Wanted: the part that closes the rear of a frameless motor in a robot joint, carries the shaft's rear bearing and holds the brake.

Datum: a plane 0.2 mm behind the motor shell's end, z = 0, rearwards positive.

- Motor sleeve, continued by the rear ring: 68 mm bore behind the datum.
- Motor shell: 62 mm bore ahead of the datum.
- Bearing: 27 x 4 mm, z = -11 to -7, pressed forwards by a wave spring 1 mm high behind it.
- Winding: reaches back to z = -8, between 43 and 60.5 mm across. The rotor ends at z = -12.
- Brake: 56 mm across, z = -4 to 4, three M2 screws from the rear on 48 mm at 75°, 195° and 315°. It holds 0.9 N m and must come out rearwards with its leads on.
- Rear ring: bears at z = 6, with four M2 screws on 63 mm from 30°.
- Motor leads leave at 0° in a row 8.3 mm wide, brake leads at 270°. The winding's two thermistor leads come rearwards past the brake at 270° too. A feeler gauge must reach the brake at 145°.
- Quantity: 500 a year.

The bearing has to sit inside the winding to save length. A 32 mm boss therefore reaches forward through the 43 mm space between the coils and stops 0.5 mm short of the rotor. Its 27.01 mm seat lets the spring slide the bearing.

Loads are small: 0.9 N m on three screws at 24 mm radius is 12.5 N each. 6061 and a 3 mm web are enough, and the web holds the M2 threads.

The rim and the bearing seat are turned in one chucking. The 67.99 mm rim alone centres the part in the motor sleeve. The 61.8 mm section inside the shell stays clear, so two fits do not fight.

Three slots 9 mm wide are milled. Those at 0° and 270° run out through the rear, so the leads lie in them with their plugs on. The gauge slot stops at z = 4 and leaves the rim closed there.

The part in FreeCAD (millimetres):

```python
"""End shield."""

import math
import FreeCAD as App
import Part
from FreeCAD import Vector

FREE = 0.2
LEAD = 0.5
BREAK = 0.3
PILOT_FIT = 0.01
PITCH = {2: 0.4, 2.5: 0.45, 3: 0.5, 5: 0.8, 6: 1}


def polar(radius, angle):
    return radius * math.cos(math.radians(angle)), radius * math.sin(math.radians(angle))


def circle_of(diameter, count, start=0):
    return [polar(diameter / 2, start + k * 360 / count) for k in range(count)]


REAR_BEARING = (20, 27, 4)
WAVE_SPRING = (24, 26.8, 1)
PLATE = 19
BAND = 8
CAM_AT = 63.5
CAM_HUB = 8
CAM_WEB = 4
HOUSING_AT = PLATE + BAND
SHELL_D = 68
GEAR_SLEEVE = 52
CARRIER_AT = HOUSING_AT + GEAR_SLEEVE
CARRIER_RIM = 9
CARRIER_SPIGOT = 3
BARREL_AT = CARRIER_AT + CARRIER_RIM
SHELL_AT = BARREL_AT + CARRIER_SPIGOT
SHELL = 26.8
SHELL_LIP = 1
STATOR_D = 62
STACK = 14
STATOR_AT = SHELL_AT + SHELL_LIP
SLOT_WIDTH = 9
SLOT_TO = 122
GAUGE_SLOT, MOTOR_SLOT, BRAKE_SLOT = 145, 0, 270  # for a feeler gauge while the brake is fitted; the other two pass leads
SHAFT_AT = CAM_AT + CAM_HUB + CAM_WEB
COLLAR_TO = STATOR_AT - SHAFT_AT
REAR_JOURNAL = COLLAR_TO + STACK + 1
SHIELD_AT, SHIELD_RIM, SHIELD_SPIGOT, SHIELD_WEB, SHIELD_BOSS_D, SHIELD_BOSS, SHIELD_LIP_D, SLOT_ROOT = SHELL_AT + SHELL + FREE, 6, 7, 3, 32, 4.5, 24, 25
BRAKE_D = 56
BRAKE_SCREWS = circle_of(48, 3, 75)
SHIELD_SCREWS, SHIELD_THREAD = circle_of(63, 4, 30), 3.7
BRAKE_AT = SHIELD_AT - SHIELD_SPIGOT + SHIELD_WEB
SPRING_SEAT = SHAFT_AT + REAR_JOURNAL + REAR_BEARING[2] + WAVE_SPRING[2] - SHIELD_AT
SHIELD_OUTSIDE = [(SHIELD_BOSS_D, -SHIELD_SPIGOT - SHIELD_BOSS, BREAK), (SHIELD_BOSS_D, -SHIELD_SPIGOT), (STATOR_D - FREE, -SHIELD_SPIGOT, LEAD),
                  (STATOR_D - FREE, 0), (SHELL_D - PILOT_FIT, 0, BREAK), (SHELL_D - PILOT_FIT, SHIELD_RIM, BREAK)]
SHIELD_INSIDE = [(REAR_BEARING[1] + PILOT_FIT, -SHIELD_SPIGOT - SHIELD_BOSS, BREAK), (REAR_BEARING[1] + PILOT_FIT, SPRING_SEAT), (SHIELD_LIP_D, SPRING_SEAT),
                 (SHIELD_LIP_D, BRAKE_AT - SHIELD_AT, BREAK), (BRAKE_D, BRAKE_AT - SHIELD_AT), (BRAKE_D, SHIELD_RIM, LEAD)]
UP, DOWN = Vector(0, 0, 1), Vector(0, 0, -1)


def half_section(outside, inside):
    """The section of a turned piece, with its chamfers, ready to revolve about z."""
    corners = [*outside, *reversed(inside)]
    spots = [Vector(c[0] / 2, 0, c[1]) for c in corners]
    points = []
    for k, corner in enumerate(corners):
        if len(corner) == 3:
            for neighbour in (spots[k - 1], spots[(k + 1) % len(spots)]):
                points.append(spots[k] + (neighbour - spots[k]).normalize() * corner[2])
        else:
            points.append(spots[k])
    return Part.Face(Part.makePolygon(points + [points[0]]))


def blind_hole(diameter, depth, start, direction):
    return Part.makeCylinder(diameter / 2, depth, start, direction)


def tapped_hole(size, depth, start, direction):
    thread = blind_hole(size, depth, start, direction)
    return thread.fuse(blind_hole(size - PITCH[size], depth + 2 * PITCH[size], start, direction))


def lead_slot(angle, top):
    """Radial slot, open to the outside."""
    slot = Part.makeBox(20, SLOT_WIDTH, top + SHIELD_SPIGOT, Vector(SLOT_ROOT, -SLOT_WIDTH / 2, -SHIELD_SPIGOT))
    upright = [e for e in slot.Edges if e.BoundBox.ZLength > 1]
    return slot.makeFillet(3.2, upright).rotated(Vector(0, 0, 0), UP, angle)


shield = half_section(SHIELD_OUTSIDE, SHIELD_INSIDE).revolve(Vector(0, 0, 0), UP, 360)
shield = shield.cut(lead_slot(GAUGE_SLOT, SLOT_TO - SHIELD_AT))
for angle in (MOTOR_SLOT, BRAKE_SLOT):
    shield = shield.cut(lead_slot(angle, SHIELD_RIM))  # open to the rear, for the brake to go in with its leads on
for x, y in BRAKE_SCREWS:
    shield = shield.cut(blind_hole(2, SHIELD_WEB, Vector(x, y, -SHIELD_SPIGOT), UP))
for x, y in SHIELD_SCREWS:
    shield = shield.cut(tapped_hole(2, SHIELD_THREAD, Vector(x, y, SHIELD_RIM), DOWN))

result = shield.removeSplitter()
Part.show(result)
```
